An electrician connects the outgoing cable of a 30 A, 600 V fused switch here, one lug to a phase, with wire from 12 to 6 AWG held by an M6 x 16 set screw driven from above. The lug bolts to a flat copper conductor 14 mm wide, which ends 7 mm behind the M5 bolt, toward the cable. In front of the bolt a fuse clip begins at 9 mm, and an M5 nut, 8 mm across flats, has to turn on the lug's foot. From 9 to 21 mm behind the bolt, two moulded ribs 14.8 mm apart rise 5 mm above the conductor and can take the twist of tightening. The poles are 48 mm apart, and bare parts need 25 mm of air between phases. The case is indoors and dry. We use 12,000 a year.

Seen from the side, the lug is an L: a 3 mm foot under the nut and a block for the cable. That profile is constant across its width, so it is extruded in 6061-T6 and sawn into 14 mm slices, then drilled, tapped and tinned. Tin keeps the joints with copper sound.

At 14 mm wide it fits between the ribs with 0.4 mm a side, so they hold it while the screw is tightened, and 34 mm of air is left between phases. Beside the bolt hole the foot carries 30 / 25.5 = 1.2 A/mm².

The cable bore is 8 mm, easy for 6 AWG, with 3 mm walls. The M6 screw is narrower than the bore, so it can follow a thin 12 AWG wire down to the floor. The block is 21 mm high, which gives the screw 9.5 mm of thread and lets its 16 mm length sink almost level with the top on the smallest wire.

The foot ends 6 mm in front of the bolt, 3 mm short of the fuse clip.

The model, in build123d:

```python
"""Load lug."""

from build123d import *

HEAVY = 3
M5_HOLE = 5.5
M6 = 6
STRAP = 14
LUG_BODY = 13.5
LUG_BORE_Z = 7.5
LUG_BORE = 8
LOAD_LUG = (20, STRAP, 21)
LOW = (Align.CENTER, Align.CENTER, Align.MIN)


def plate(points, t, plane=Plane.XY):
    """A flat of thickness t; a third number rounds that corner."""
    with BuildPart() as flat:
        with BuildSketch(plane) as outline:
            Polygon(*[p[:2] for p in points], align=None)
            for x, y, r in (p for p in points if len(p) == 3):
                fillet(outline.vertices().sort_by_distance((x, y))[0], r)
        extrude(amount=t, dir=plane.z_dir)
    return flat.part


def holes(points, d, depth, plane=Plane.XY):
    with BuildPart() as cores:
        with Locations(plane), Locations(*points):
            Cylinder(d / 2, depth, align=LOW)
    return cores.part


def cut(tool):
    add(tool, mode=Mode.SUBTRACT)


def lug_blank(length, width, top):  # UL 486 lugs for 12 to 2 AWG; the screw is narrower than the bore, and runs to 0.8 off its floor
    with BuildPart() as blank:
        add(plate([(-length, 0, 1), (6, 0, 0.5), (6, HEAVY, 0.5), (-7, HEAVY, 1), (-7, top, 1), (-length, top, 1)], width, Plane.YZ.offset(-width / 2)))
        cut(holes([(0, 0)], M5_HOLE, HEAVY))
    return blank.part


length, width, top = LOAD_LUG
with BuildPart() as lug:
    add(lug_blank(length, width, top))
    cut(holes([(0, LUG_BORE_Z)], LUG_BORE, length, Plane.XZ))
    cut(holes([(0, -LUG_BODY)], M6, top, Plane.XY.offset(LUG_BORE_Z)))

result = lug.part
```
